A plastic propeller with an 18 mm hub, 12 mm long, must be driven by a steel shaft in chlorinated water and stay tight for years of reversals, with up to 0.3 N m when it jams. The shaft steps from 8 mm down to 5.95 mm, with a flat 2.5 mm from its axis along the 12 mm next to the shoulder; beyond that an M5 nut on a 10 mm washer clamps the assembly. Design the core that joins hub and shaft, to be moulded into the hub. Two sit in each machine, 40,000 a year.

At 0.3 N m the shaft's flat pushes near its edge, about 1.6 mm from the middle, with 0.3 / 0.0016 = 190 N. Plastic would creep under that and under the nut, so the core is metal and exactly as long as the hub, 12 mm. The nut then clamps steel against the shaft's shoulder.

The barrel is 9.4 mm across. Its 6 mm bore has a flat at 2.53 mm, which slides over the shaft's with 0.03 mm to spare. A hexagon 12.5 mm across flats and 4 mm long sits in the middle. It passes the torque into the plastic and locks the hub lengthwise, with about 1.8 mm of plastic left over its corners.

Sintered stainless steel suits 40,000 a year: the flatted bore and the hexagon come straight from the press, with no broaching or milling.

CAD program (CadQuery, mm):

```python
"""Propeller bush."""

import math
import cadquery as cq

SHAFT_END_D = 6
SHAFT_FLAT = 2.5
PROP_L = 12
BUSH_D, BUSH_FLATS, BUSH_HEX_L = 9.4, 12.5, 4


def bush_body():
    hexagon = (
        cq.Workplane(cq.Plane(origin=(0, 0, PROP_L / 2), xDir=(0, 1, 0), normal=(0, 0, 1)))
        .polygon(6, BUSH_FLATS / math.cos(math.radians(30)))
        .extrude(BUSH_HEX_L / 2, both=True)
    )
    return cq.Workplane("XY").circle(BUSH_D / 2).extrude(PROP_L).union(hexagon)


def bush_bore():
    flat = cq.Workplane("XY").center(SHAFT_FLAT + 1.03, 0).rect(2, SHAFT_END_D).extrude(PROP_L)
    return cq.Workplane("XY").circle(SHAFT_END_D / 2).extrude(PROP_L).cut(flat)


def make_propeller_bush():
    """The nut clamps it steel on steel against the shaft's shoulder; its flat and its hexagon carry the torque."""
    return bush_body().cut(bush_bore())


result = make_propeller_bush()
```
